- Stops dust and spray at one side of a roof exhaust fan, while it runs and while it stands still.
- Stands upright in a pocket. From the pocket's floor, a capping frame closes it at 55.2 mm. The posts at its ends are 286 mm apart at the floor and 288 mm at the top.
- Ribs hold both faces: 10 mm apart at the floor, 11 mm at the top. They stand every 40 mm on the fan side and every 70 mm on the outer side.
- Passes at least 125 m³/h of air, outward.
- Water it catches must run down and out at its foot.
- Slides in from above; washed or renewed by hand.
- -10 to +55 °C.
- 16,000 a year for new units, plus spares.

Polyester fleece suits this: air passes through its depth, water runs down through it, and it can be washed. It comes in rolls, so a steel-rule die cuts a plain rectangle with 1 mm corner radii, and spares are cheap.

The thickness is 10 mm, which fills the pocket at its foot, where water collects, and slides in easily from the wider top.

The risk is air and dust slipping round the edges, so the mat is cut oversize. At 57.2 mm high it is squeezed 1 mm at top and bottom. At 290 mm long it presses on the posts by 2 mm an end at the floor and 1 mm at the top. The soft edges follow the posts' slope, so no seal or clip is needed.

The model, in CadQuery:

```python
"""Filter mat, drawn lying flat: height along X and length along Y, both centred on the origin, thickness up from Z = 0."""

from math import radians, tan
import cadquery as cq

HEIGHT = 101
HOOD_T = 1.21  # 18 gauge
SCREW_PITCH = 300
CEILING = HEIGHT - HOOD_T
WALL = 2.5
DRAFT = 1
TRAY_Z = 39
POST_W = 14
SEAL_GAP = 3.1
FRAME_Z = CEILING - SEAL_GAP - WALL
MAT_T, MAT_OVERSIZE, MAT_R = 10, 1, 1
MAT_H = FRAME_Z - TRAY_Z + 2 * MAT_OVERSIZE
MAT_L = round(SCREW_PITCH - POST_W + 2 * MAT_H * tan(radians(DRAFT))) + 2 * MAT_OVERSIZE

result = (
    cq.Workplane("XY")
    .rect(MAT_H, MAT_L)
    .extrude(MAT_T)
    .edges("|Z")
    .fillet(MAT_R)
)
```
